- Behind a robot's smoked face window sits this mask. It holds the board with the two lit eyes and hides everything else.
- Datum: the window's back face and the face's centre.
- Window: 143 mm square, 3 mm thick, corners of 33 mm, bonded to the mask's front.
- Head: a recess of 143.4 mm square, 5 mm deep, takes window and mask. Its ledge is 6.2 mm wide, and the opening inside the ledge is free to the rear.
- Eye matrices: 32 mm square, 8 mm thick, 75 mm apart, 20 mm above the centre. Their faces should lie just behind the window.
- Eye board: 116 x 56 mm, 1.6 mm thick, centred between the matrices, which stand on its front. Holes for 2.9 x 8 mm tapping screws on 106 x 46 mm, driven from behind.
- Load: the board's own weight, well under 100 g.
- 12 a year; indoors, up to 40 C.

Light must come through the eyes only, so the mask is black and as large as the window. It is printed in PETG, face down, which gives a flat front to bond to.

The sheet is 2 mm thick. Two square openings of 32.6 mm let the matrices through with 0.3 mm of play a side. Four posts of 7 mm diameter hold the board 8.5 mm behind the window. With 8 mm matrices, that leaves their faces 0.5 mm short of the acrylic, so they never press on it.

The posts have 2.3 mm pilot holes for the tapping screws. These stop 1.2 mm before the front, which keeps the bonded face whole and shows no dots of light. Posts and board stay inside the ledge's opening, so the mask drops in from the front and the board follows from behind.

CAD program (OpenSCAD, mm):

```openscad
// Eye carrier. The black mask behind the window, which carries the eye board.
//
// The origin is the centre of the window's front face, 3 mm ahead of the brief's datum; +Z points forward and +Y up.

$fn = 96;

PILOT = 2.3;  // for ST2.9 screws in plastic
SIDES = [1, -1];  // the two sides of a centre line, across or up and down
FACE_W = 143;
FACE_R = 33;
FACE_T = 3;
CARRIER_T = 2;
EYE_X = 37.5;
EYE_UP = 20;
MATRIX_W = 32;
EYE_HOLES = [106, 46];
EYE_PCB_DEPTH = 11.5;
eps = 0.01;

module grid(width, height) {
    for (x = SIDES, y = SIDES)
        translate([x * width / 2, y * height / 2, 0])
            children();
}

module rod(d, z0, z1) {
    translate([0, 0, z0])
        cylinder(d = d, h = z1 - z0);
}

module block(width, height, z0, z1) {
    translate([-width / 2, -height / 2, z0])
        cube([width, height, z1 - z0]);
}

module rounded(width, height, radius) {
    offset(r = radius, $fn = 192)
        square([width - 2 * radius, height - 2 * radius], center = true);
}

module face_outline() {
    rounded(FACE_W, FACE_W, FACE_R);
}

difference() {
    union() {
        translate([0, 0, -FACE_T - CARRIER_T])
            linear_extrude(CARRIER_T)
                face_outline();
        translate([0, EYE_UP, 0])
            grid(EYE_HOLES[0], EYE_HOLES[1])
                rod(7, -EYE_PCB_DEPTH, -FACE_T);
    }
    translate([0, EYE_UP, 0]) {
        for (x = SIDES)
            translate([x * EYE_X, 0, 0])
                block(MATRIX_W + 0.6, MATRIX_W + 0.6, -EYE_PCB_DEPTH, 0);
        grid(EYE_HOLES[0], EYE_HOLES[1])
            rod(PILOT, -EYE_PCB_DEPTH - eps, -FACE_T - 1.2);
    }
}
```
